Four battery leads enter the body of a crop-spraying drone through an opening in its thin plastic floor, then pass a metal plate above it. Spray and rinsing water that come through the opening must not spread into the body.

Datum: the centre of the opening.
- Opening: 68 x 26 mm, corners of radius 8.
- The flat plate lies 6 mm above the floor's inner face. The floor is vacuum-formed, so this gap varies a little.
- The floor is 2 mm ASA, about 345 mm across, and is carried at its rim.
- The leads pass the plate in rubber grommets whose lips are 13 mm across and stand 1.5 mm below it, at 10 and 24 mm to either side and 5 mm forward.
- The floor is fitted from below, after the plate, and comes off for service.
- No load but the closing of the gap.
- 200 a year.

The job is to close a 6 mm gap that is not quite even, with little force on a thin floor. Closed-cell foam suits that, but the floor must be held against it. I take it 8 mm thick, 2 mm more than the gap, so that it still touches where the gap is somewhat wider.

The floor gives way for most of those 2 mm. To squeeze the band's 1660 mm2 by a quarter, even a soft foam (14 kPa at that squeeze) needs 23 N, and the middle of the floor yields about 1 mm for every 3 N. So the floor bows by about 1.6 mm, and the foam is squeezed by only about 0.4 mm, with some 5 N. That presses it on with 3 kPa, which stops water that has no head behind it, but only where the floor is even within 0.4 mm round the opening. A vacuum-formed floor cannot be relied on for that, so as drawn the part misses its need. The floor must also be held to the plate round the band: by six screws close outside it, at the corners and the middles of the long sides, each with a sealing washer and driven into a 6 mm standoff pressed into the plate. Each then carries about 4 N, and the foam is squeezed by nearly the full quarter. The foam must be of such a soft grade; a firmer one is squeezed still less.

The part is a flat frame. Its inside is 70 x 28 mm, 1 mm outside the opening's edge all round, so that it does not hang into the opening. The grommets' lips reach 30.5 mm sideways and 11.5 mm forward, which leaves them at least 2.5 mm clear. The band is 8 mm wide, which makes the outside 86 x 44 mm with corners of radius 16.

It is self-adhesive and sticks to the plate, so it stays in place when the floor is taken off. At 200 a year it is cut on the laser, without a die. The foam must therefore be free of chlorine, such as a soft unblended EPDM: neoprene and PVC foams give off hydrogen chloride under the laser.

The model, in CadQuery:

```python
"""Floor gasket. Closed-cell foam round the battery leads, between the bottom plate and the lower shell."""

import cadquery as cq

LEAD_OPENING_L = 68
LEAD_OPENING_W = 26
GASKET_W, GASKET_T = 8, 8  # 2 thicker than the gap

opening = (
    cq.Workplane("XY")
    .rect(LEAD_OPENING_L + 2, LEAD_OPENING_W + 2)
    .extrude(GASKET_T)
    .edges("|Z")
    .fillet(8)
)

gasket = (
    cq.Workplane("XY")
    .rect(LEAD_OPENING_L + 2 + 2 * GASKET_W, LEAD_OPENING_W + 2 + 2 * GASKET_W)
    .extrude(GASKET_T)
    .edges("|Z")
    .fillet(8 + GASKET_W)
    .cut(opening)
)

result = gasket
```
